- Front door of a robot's control cabinet, flush with a wall of 2 mm sheet.
- Datum: centre of the opening, on the wall's outer face. The opening is 446 wide and 514 high.
- Two weld-on hinges: pins 212 to the right and 8 behind the face, at heights -164 and +164. From each pin, the fixed leaf's arm runs straight back for 16 mm. The door opens 108°.
- On the left, a strike bar 470 high lies against the wall's back and begins 214 from the centre.
- Two quarter-turn locks, 22 mm thread with flats 20 apart; nuts 27 across flats; cams reach 38 from the axis.
- A recessed handle with a body of 28 x 84.
- The door's earth wire goes on an M4 x 10 weld stud on its back, 170 to the right at height +56.
- 12 a year.

At 440 x 508 the door has 3 mm of gap all round. It is 2 mm DC01 like the wall, so it shuts against the strike bar with its face flush.

Only the top and bottom edges are folded back, 18 deep, to stiffen the sheet. A fold on the hinge side would swing through the fixed leaf's arm, because its edge would pass about 13 mm from the pin. On the lock side a fold would strike the bar.

The locks sit 194 to the left, at heights -224 and +216. That leaves 20 mm to the bar, enough for the nut, and the cams still catch 18 mm behind it. Their holes are 22.3 with flats 20.2 apart, so the locks can't turn. The handle's cutout is 28.4 x 84.4, on the same line.

Laser cutting and two folds make the door. It is coated after the hinges and the earth stud are welded on, with the stud masked.

The model, in build123d:

```python
"""Door, in the cabinet's coordinates: the centre of the opening, on the wall's outer face, is at (645, 0, 414).
Seen from the front, +X points out of the cabinet, +Y to the right and +Z up."""

from typing import NamedTuple
from build123d import *

PANEL_HOLE = 22.3
LOCK_FLATS = 20  # DIN 43668 quarter-turn lock
UP = Vector(0, 0, 1)
SHEET = 2
CABINET_FRONT = 645
DOOR_SIZE = (440, 508)
DOOR_Z = 414
DOOR_RETURN = 18
LOCK_Y, LOCK_Z, HANDLE_Z, HANDLE_SIZE = -194, (190, 630), 533, (36, 92)
DOOR_FACE = Plane.YZ.offset(CABINET_FRONT)


def pad(face, size, height, corner=0, spots=((0, 0),), mode=Mode.ADD):
    """Extrudes rectangles of a size, or circles of a diameter, from a face."""
    with BuildSketch(face) as sketch, Locations(*spots):
        if not isinstance(size, tuple):
            Circle(size / 2)
        elif corner:
            RectangleRounded(*size, corner)
        else:
            Rectangle(*size)
    extrude(sketch.sketch, height, mode=mode)


def pocket(face, size, depth, corner=0, spots=((0, 0),)):
    pad(face, size, -depth, corner, spots, Mode.SUBTRACT)


def grown(size, by):
    return tuple(side + 2 * by for side in size)


class Fold(NamedTuple):
    """A folded sheet: the middle line of its section on a face, and its length along that face's normal."""
    face: Plane
    path: list
    length: float
    thick: float
    radius: float


def fold(sheet):
    with BuildSketch(sheet.face) as sketch:
        with BuildLine():
            FilletPolyline(*sheet.path, radius=sheet.radius + sheet.thick / 2)
        trace(line_width=sheet.thick)
    extrude(sketch.sketch, sheet.length, dir=sheet.face.z_dir)


def channel(wide, high, thick):
    """The middle line of a U that is open toward +y."""
    half = (wide - thick) / 2
    return [(-half, high), (-half, thick / 2), (half, thick / 2), (half, high)]


DOOR = Fold(Plane((CABINET_FRONT, DOOR_SIZE[0] / 2, DOOR_Z), UP, (0, -1, 0)), channel(DOOR_SIZE[1], DOOR_RETURN, SHEET), DOOR_SIZE[0], SHEET, 2)

with BuildPart() as door:
    fold(DOOR)
    pocket(DOOR_FACE, grown(HANDLE_SIZE, -3.8), SHEET, 2, [(LOCK_Y, HANDLE_Z)])
    for z in LOCK_Z:
        with BuildSketch(DOOR_FACE), Locations((LOCK_Y, z)):
            Circle(PANEL_HOLE / 2)
            Rectangle(LOCK_FLATS + 0.2, 2 * PANEL_HOLE, mode=Mode.INTERSECT)
        extrude(amount=-SHEET, mode=Mode.SUBTRACT)

result = door.part
```
